A display drone of 1.8 kg stands on two straight skids, which fold up with its legs.

Datum: the skid's middle, on its axis.

- Two printed lugs, one for each leg, sit on top, centred 162 mm either side of the datum. Each has a shallow saddle, curved to 15 mm diameter, and two pegs, 4.8 mm in diameter, 15 mm either side of its centre; they reach 4 mm into the skid and are glued.
- The ends are closed by glued plugs, made to suit.
- Folded, the skid lies in a groove of 17 mm diameter.
- The model's weight acts midway between the lugs. A hand may press it down with 20 N, 327 mm from the datum along the skid's direction, and it should not tip.
- A hand may also press the skid with 20 N between the lugs.
- Ten a year, indoors, painted black.

A plain straight bar is not worth printing, least of all at this length. ABS tube of 15 x 1.5 mm fits the saddles as bought, takes glue and paint, and needs only sawing and drilling.

Tipping sets the least length. With the end at distance a from the middle, 20 N x (327 - a) must stay below 18 N x a, so a must exceed 172 mm. The outer pegs already stand at 177 mm. The tube is cut to 452 mm, which puts its ends at 226 mm and leaves a margin.

A 20 N press midway between the lugs gives 20 N x 324 mm / 4 = 1.6 N m, or about 8 MPa in the tube. Four 5 mm holes, at 147 and 177 mm either side of the middle, take the lugs' pegs. They go through the top wall only and are drilled in one jig, so both lugs stand upright in line.

CAD program (build123d, mm):

```python
"""Skid. A length of stock tube along X; the lugs stand toward +Y."""

from build123d import *

HIP_Y = 96
THIGH = 148
SHIN_REACH = 82
SKID_D = 15
SKID_LENGTH = 460
SKID_WALL = 1.5
PLUG_HEAD = 4
SKID_TUBE = SKID_LENGTH - 2 * PLUG_HEAD
LUG_PEG_X = 15
ANKLE_Y = HIP_Y + THIGH - SHIN_REACH
SKID_HOLES = [s * ANKLE_Y + t * LUG_PEG_X for s in (-1, 1) for t in (-1, 1)]
PEG_D = 5


def bore(at, way, d, depth, mode=Mode.SUBTRACT):
    """A round hole (or, added, a boss) from a point along a direction."""
    add(Solid.make_cylinder(d / 2, depth, Plane(origin=at, z_dir=way)), mode=mode)


with BuildPart() as skid:
    with BuildSketch(Plane.YZ):
        Circle(SKID_D / 2)
        Circle(SKID_D / 2 - SKID_WALL, mode=Mode.SUBTRACT)
    extrude(amount=SKID_TUBE / 2, both=True)
    for x in SKID_HOLES:
        bore((x, 0, 0), (0, 1, 0), PEG_D, SKID_D)

result = skid.part
```
